Design the hollow motor shaft of a robot joint; 450 a year. It turns at up to 2,500 rpm with 2.4 N m.

z = 0 is the motor-side face of the front ball bearing. What sits on the shaft:
- Wave generator, bore 22 with a flat 0.7 deep, z = -22.1 to -12.6, held by a DIN 471 circlip in front.
- Lip seal for a 25 shaft, -12 to -8.
- Ball bearings 25 x 37 x 7, at -7 to 0 and 33.2 to 40.2.
- Magnet ring, bore 51, bonded, 4.5 to 31.5.
- Slip clutch and encoder ring, bore 25, from 40.2 to a circlip at 50.2. Everything from 42.7 on that must turn with the shaft has a flat 0.7 deep. The clutch spring pushes with 370 N.

A wire tube, 16 in diameter, runs through the middle and turns only slowly, with the joint's output. At the rear it steps down to 15 and needs a seal 15 x 21 x 3 and a bearing 15 x 21 x 4 inside the shaft, ending at 53.1.

Two bearings, a lip seal and two circlips all bear on this shaft, so it is steel: C45, turned from both ends, with the bearing seats ground in one setting to keep them in line. The front seat runs on under the seal lip. At 2,500 rpm the lip rubs there at 3.3 m/s, and would wear a groove in C45 left soft. The front seat is therefore induction hardened to at least 45 HRC, about 1 mm deep in its 4 mm wall, before it is ground.

The diameters step up from both ends to the magnet seat, so everything slides on from its own side. Shoulders of 28.5 stop the bearings' inner rings. A 54 collar, 1.5 wide, stops the magnet ring, whose seat is 50.97 to leave room for adhesive.

The 17 bore clears the wire tube by 0.5 all round. At the rear it opens to a 21 pocket, 7.3 deep, for seal and bearing. Under the rear circlip groove that leaves a wall of 1.45 mm, and 1.3 mm at the flat.

Milled flats at both ends key the generator and the clutch parts. On the way to the generator the thinnest section is at its flat. Even taken as a tube of 20.6 over 17, it sees under 3 MPa at 2.4 N m.

CAD program (CadQuery, mm):

```python
"""Large rotor shaft. The brief's z = 0, the motor-side face of the front ball bearing, is z = 1 here: add 1 to each of its heights."""

import cadquery as cq

front = -65
# output
bearing = (60, 90, 13)
retainer = (110, 6)
hub_t = 3
tube_ball = (15, 21, 4)
# reducer, size 25
spline = (85, 10)
cup = (63.5, 22)
# rotor and motor
bulkhead = 12
ball = (25, 37, 7)
shaft_end = 22
shaft_bore = 17
shoulder = 28.5
stator = (85, 63, 23)
winding = 5.5
rotor_bore = 51
# carrier plate, brake, encoders, board
plate = (108, 6)
star = (57, 44, 1.6)
spring_h = 0.9
ring = (36, 2.5)

WAVE_T = 0.7
SEAT_FIT = 0.01
SHAFT_FLAT, SHAFT_EDGE, SHAFT_BEVEL, SPACER_H, FRICTION_T, SHIM_T, TUBE_SEAL_W, TUBE_SEAL_GAP = 0.7, 1.7, 0.9, 2.5, 1, 0.5, 3, 0.3
CIRCLIP = {22: (1.2, 21), 25: (1.2, 23.9)}  # DIN 471: thickness, groove

# the stack, from the output to the cap
bearing_z = front + retainer[1]
hub_z = bearing_z + bearing[2]
cup_z = hub_z + hub_t
spline_z = cup_z + cup[1]
front_clip_z = spline_z - 0.1 - CIRCLIP[shaft_end][0]
shaft_z = front_clip_z - SHAFT_EDGE
wall_z = spline_z + spline[1]
motor_z = wall_z + bulkhead
stack_z = motor_z + 1 + winding
plate_z = stack_z + stator[2] + winding + 1
plate_top = plate_z + plate[1]
rear_z = plate_top - 1.1 - WAVE_T - ball[2]
spacer_z = rear_z + ball[2]
star_z = spacer_z + SPACER_H + FRICTION_T
spring_z = star_z + star[2] + FRICTION_T
shim_z = spring_z + spring_h
ring_z = shim_z + SHIM_T
clip_z = ring_z + ring[1]
shaft_top = clip_z + CIRCLIP[ball[0]][0] + SHAFT_EDGE
tube_seal_z = shaft_top - tube_ball[2] - TUBE_SEAL_GAP - TUBE_SEAL_W

# (diameter, z) along the outside and the bore, both rising
step, end_d, seat, tail, rotor = wall_z - 0.6, shaft_end - 0.03, ball[0] + SEAT_FIT, ball[0] - 0.03, rotor_bore - 0.03
collar, magnets, past = stack_z - 3.5, stack_z - 2, rear_z - 0.7
pocket, floor = tube_ball[1] - SEAT_FIT, tube_seal_z  # takes the seal of the centre tube, and its bearing flush with the end
outside = [
    (end_d - 0.8, shaft_z), (end_d, shaft_z + 0.4), (end_d, step), (seat - 0.4, step), (seat, step + 0.5),
    (seat, motor_z), (shoulder, motor_z), (shoulder, collar),
    (rotor_bore + 3, collar), (rotor_bore + 3, magnets), (rotor, magnets), (rotor, past - 0.5), (rotor - 1, past),
    (shoulder, past), (shoulder, rear_z), (seat, rear_z), (seat, spacer_z), (tail, spacer_z + 0.5),
    (tail, shaft_top - SHAFT_BEVEL), (tail - 2 * SHAFT_BEVEL, shaft_top),
]
inside = [(shaft_bore, shaft_z), (shaft_bore, floor), (pocket, floor), (pocket, shaft_top - 0.3), (pocket + 0.6, shaft_top)]

# Diameter, start and end of the grooves for the circlips of the wave generator and of the brake's clutch.
(front_t, front_d), (rear_t, rear_d) = CIRCLIP[shaft_end], CIRCLIP[ball[0]]
shaft_grooves = [(front_d, front_clip_z, front_clip_z + front_t + 0.1), (rear_d, clip_z - 0.1, clip_z + rear_t)]

# Diameter, start and end of the shaft under the flats for the wave generator, and for friction washers and encoder ring.
shaft_flats = [(shaft_end, shaft_z, step), (ball[0], spacer_z + SPACER_H - 0.5, shaft_top)]

# the front seat, up to z = 1, is induction hardened to at least 45 HRC and then ground
part = (
    cq.Workplane("XZ")
    .polyline([(d / 2, z) for d, z in outside + inside[::-1]])
    .close()
    .revolve(360, (0, 0), (0, 1))
)
for d, z0, z1 in shaft_grooves:
    part = part.cut(cq.Workplane("XY", origin=(0, 0, z0)).circle(shoulder / 2).circle(d / 2).extrude(z1 - z0))
for d, z0, z1 in shaft_flats:
    part = part.cut(
        cq.Workplane("XY", origin=(d / 2 - SHAFT_FLAT, 0, z0))
        .box(d / 2 + SHAFT_FLAT, 2 * d, z1 - z0, centered=(False, True, False))
    )

result = part
```
